We need a nut that clamps the diaphragm of a gas valve and carries its air actuator. All heights are above the flat body face round the threaded boss.

- Boss: 316L, M30 x 1, thread from 2 to 11.5 mm.
- Clamp ring: its flat top lies at 13.7 mm and reaches 26.1 mm diameter. It needs 10 kN, from 35 N m of tightening.
- Button: 12.4 mm in diameter, in the middle of the clamp ring; it rises to 14.9 mm.
- Actuator: a male M18 x 1 nose, 7.5 mm long, whose 37.8 mm flange seats at 24 mm. It pulls upward with up to 350 N.

The actuator must unscrew while the clamp stays tight, so a spanner has to hold this part. Gas from a cracked diaphragm arrives round the button and must show outside.

A pipe nut stands alongside, so stay within 34 mm diameter, and don't touch the body face. The joint runs at up to 120 °C and is baked at 200 °C. We build 3,000 valves a year.

Two threads on one axis, one holding the gas seal and the other the removable actuator, make this a turned part. It is 316, which expands with the 316L boss through the bake. Its M30 thread is silvered, because stainless on stainless galls.

- **Skirt:** 32.4 mm outside. At the thread relief, 30.2 mm inside, the wall is 1.1 mm and the section 108 mm², so the clamp force gives 10,000 / 108 = 92 MPa. The skirt starts 0.6 mm above the body face, so the shoulder lands on the clamp ring first.
- **Leak chamber:** 19 mm in diameter, from 13.7 to 16.5 mm high. It clears the rising button and gives the M18 thread a run-out. A 1.6 mm hole through its wall lets a leak out to the detector.
- **Flats:** a 30 mm hexagon on the top 7 mm only. There the wall is thick, round the M18 thread. Carried down over the M30 thread, the same flats would cut through to it. With the actuator on, its flange overhangs the flats and leaves a gap of 7 mm. An ordinary 30 mm spanner is over 10 mm thick, so holding the nut there takes a thin one, 6 mm at most.

CAD program (FreeCAD, mm):

```python
"""Bonnet nut."""

import math

import FreeCAD as App
import Part
from FreeCAD import Vector

EDGE = 0.3  # broken edges
RELIEF_W = 2
RELIEF_IN = 0.2
BOSS_D = 30
LIP_Z = 10
PLIES = 3
FOIL = 0.1
BONNET_H = 3.4
BONNET_Z = LIP_Z + PLIES * FOIL
SHOULDER_Z = BONNET_Z + BONNET_H
NUT_D, NUT_Z, NUT_TOP, NUT_AF, FLATS_H = 32.4, 0.6, 24, 30, 7
LEAK_D, LEAK_Z, LEAK_ANGLE = 1.6, 15.2, 10
LEAK_ROOM_D, LEAK_ROOM_TOP = 19, 16.5
NOSE_D = 18

# Half section as (radius, height): up the bore, then down the outside
section = [
    (BOSS_D / 2 + EDGE, NUT_Z),
    (BOSS_D / 2, NUT_Z + EDGE),
    (BOSS_D / 2, SHOULDER_Z - RELIEF_W),
    ((BOSS_D + RELIEF_IN) / 2, SHOULDER_Z - RELIEF_W),
    ((BOSS_D + RELIEF_IN) / 2, SHOULDER_Z),
    (LEAK_ROOM_D / 2, SHOULDER_Z),
    (LEAK_ROOM_D / 2, LEAK_ROOM_TOP),
    (NOSE_D / 2, LEAK_ROOM_TOP),
    (NOSE_D / 2, NUT_TOP - EDGE),
    (NOSE_D / 2 + EDGE, NUT_TOP),
    (NUT_D / 2 - EDGE, NUT_TOP),
    (NUT_D / 2, NUT_TOP - EDGE),
    (NUT_D / 2, NUT_Z + EDGE),
    (NUT_D / 2 - EDGE, NUT_Z),
]
points = [Vector(r, 0, z) for r, z in section]
profile = Part.Face(Part.makePolygon(points + points[:1]))
nut = profile.revolve(Vector(0, 0, 0), Vector(0, 0, 1), 360)

# Wrench flats
corner_r = NUT_AF / 2 / math.cos(math.radians(30))
corners = [Vector(corner_r * math.cos(math.radians(60 * i)),
                  corner_r * math.sin(math.radians(60 * i)),
                  NUT_TOP - FLATS_H) for i in range(6)]
hexagon = Part.Face(Part.makePolygon(corners + corners[:1])).extrude(Vector(0, 0, FLATS_H))
around = Part.makeCylinder(NUT_D, FLATS_H, Vector(0, 0, NUT_TOP - FLATS_H))
nut = nut.cut(around.cut(hexagon))

# Leak hole, from the axis out through one side
angle = math.radians(-LEAK_ANGLE)
leak = Part.makeCylinder(LEAK_D / 2, NUT_D, Vector(0, 0, LEAK_Z),
                         Vector(math.cos(angle), math.sin(angle), 0))
nut = nut.cut(leak)

result = nut
Part.show(result)
```
